- Carries two satellite receivers above the other electronics of a drone, and the front catch of its cap.
- Datum: body centre, nose toward −y, mm.
- Stands on four posts with M3 threads at (±18, −80) and (±18, 36).
- Receivers: 44 x 44, 28 g each, centred at (0, −48) and (0, 6). Each has two M3 threads in its base, 15 ahead of and behind its centre.
- Catch: a rubber grommet at (0, −92), made for an 8 mm hole in 2 mm sheet. The cap's seal pulls up on it with about 6 N.
- It is reached through a hatch 105 wide at y 60, which narrows to 56 at y −85.
- Dry, under the cap; rotor vibration.
- One per aircraft, 80 a year.

The loads are a few newtons, so the grommet settles the thickness: it needs 2 mm sheet. I laser-cut the deck flat from 5052 aluminium and tumble it.

The outline is 48 mm wide and 142 mm long, just enough to surround the posts, and passes through the hatch with about 4 mm to spare at each front corner. Ahead of the front posts it tapers to a nose round the catch's 8 mm hole, as nothing else stands there.

All screw holes are 3.4 mm clearance holes. The receivers are screwed on from below, so the sky side stays clear. Under each one a 32 x 20 mm window saves weight; it stops 3.3 mm short of the screw holes, which keeps a full seat for the heads.

CAD program (build123d, mm):

```python
"""Antenna deck. Holds the two satellite receivers above the other units, and the cap's catch."""

from build123d import *

BRIM_Z = 319.15
TAIL_Z = BRIM_Z - 132
TAIL_FLOOR = 2
ALTIMETER_AT = (20, 88)
PLATE = 2
UPPER_Z = 373
DECK_Z = UPPER_Z + PLATE
GROMMET_HOLE = 8
PILOT_PINS = ["+5V", "+5V", *[f"PWM{n}" for n in range(1, 7)], "LAMP_ON", "BUS_VOLTS", "BAT_VOLTS", "AMPS", "CHARGE_OFF", "GND", "GND"]
PILOT_Y = -18
DAMPER_HEIGHT = 12
MAST_HEIGHT, MASTS, RECEIVER_YS, CATCH_Y = 55, [(side * 18, y) for y in (-80, 36) for side in (1, -1)], (-48, 6), -92
MAST_TOP = DECK_Z + MAST_HEIGHT + PLATE
UNITS = {
    "Flight controller": ((50, 84, 16), 64, {"power": ("-y", 0, len(PILOT_PINS)), "gnss 1": ("+x", -30, 4), "serial": ("+x", 8, 3), "radio 1": ("+x", 20, 4), "altimeter": ("+x", 32, 4),
                                             "radio 2": ("-x", 8, 4), "gnss 2": ("-x", 24, 4), "parachute": ("+y", 0, 3), "compass": ("+y", 10, 4)}),
    "Companion computer": ((50, 64, 20), 44, {"power": ("-y", 8, 2), "network": ("-y", -14, 4), "serial": ("+y", -8, 3)}),
    "Network switch": ((50, 56, 14), 36, {"power": ("-y", 0, 2), "payload": ("-y", -14, 4), "computer": ("-y", 14, 4), "modem": ("+y", 0, 6)}),
    "Tether modem": ((44, 40, 12), 22, {"network": ("-y", 0, 6), "line": ("+y", -10, 2)}),
    "Backup radio": ((24, 50, 12), 30, {"serial": ("-y", 0, 4)}),
    "Satellite receiver": ((44, 44, 9), 30, {"serial": ("+x", 0, 4)}),
    "Altimeter": ((22, 40, 16), 32, {"serial": ("-x", 0, 4)}),
    "Compass": ((24, 30, 9), 20, {"serial": ("-y", 5.5, 4)}),
}
CLEARANCE = {2.5: 2.9, 3: 3.4, 4: 4.5, 5: 5.5}


def point(frame, x=0, y=0, z=0):
    return tuple((frame * Pos(x, y, z)).position)


SIDES = [Rot(0, 0, 0), Rot(0, 0, 180)]
UNIT_PLACES = {
    "Flight controller": [Pos(0, PILOT_Y, DECK_Z + DAMPER_HEIGHT + PLATE)],
    "Companion computer": [Pos(84, -58, DECK_Z)],
    "Network switch": [Pos(-84, -60, DECK_Z)],
    "Tether modem": [Pos(-84, 27, DECK_Z)],
    "Backup radio": [Pos(side * 132, 68, DECK_Z) for side in (1, -1)],
    "Satellite receiver": [Pos(0, y, MAST_TOP) * side for y, side in zip(RECEIVER_YS, SIDES)],
    "Altimeter": [Pos(*ALTIMETER_AT, TAIL_Z + TAIL_FLOOR)],
    "Compass": [Pos(66, 140, DECK_Z + MAST_HEIGHT)],  # high in the tail, 190 from the battery's leads
}


def unit_screws(*names):
    return [point(place, 0, side * UNITS[name][1] / 2, -PLATE) for name in names for place in UNIT_PLACES[name] for side in (1, -1)]


def both_sides(half):
    """A closed outline from its right half, front to back."""
    return [*half, *[(-x, *rest) for x, *rest in reversed(half)]]


def rounded(corners):
    """A polygon of (x, y, corner radius)."""
    with BuildSketch() as outline:
        Polygon(*[corner[:2] for corner in corners], align=None)
        for x, y, radius in corners:
            fillet(outline.vertices().sort_by_distance((x, y, 0))[0], radius)
    return outline.sketch


def discs(*sets):
    """Circles, given as (diameter, centres)."""
    with BuildSketch() as holes:
        for d, centres in sets:
            with Locations(*[centre[:2] for centre in centres]):
                Circle(d / 2)
    return holes.sketch


def windows(*boxes, radius=5):
    """Rounded openings (x0, x1, y0, y1); those off the centre line stand on both sides."""
    with BuildSketch() as openings:
        for x0, x1, y0, y1 in boxes:
            with Locations(*{(side * (x0 + x1) / 2, (y0 + y1) / 2) for side in (1, -1)}):
                RectangleRounded(x1 - x0, y1 - y0, radius)
    return openings.sketch


with BuildPart() as deck:
    with BuildSketch():
        add(rounded(both_sides([(9, CATCH_Y - 8, 5), (24, MASTS[0][1] - 5, 5), (24, MASTS[2][1] + 6, 5)])))
        add(discs((CLEARANCE[3], MASTS + unit_screws("Satellite receiver")), (GROMMET_HOLE, [(0, CATCH_Y)])), mode=Mode.SUBTRACT)
        add(windows(*[(-16, 16, y - 10, y + 10) for y in RECEIVER_YS]), mode=Mode.SUBTRACT)
    extrude(amount=PLATE)

result = deck.part
```
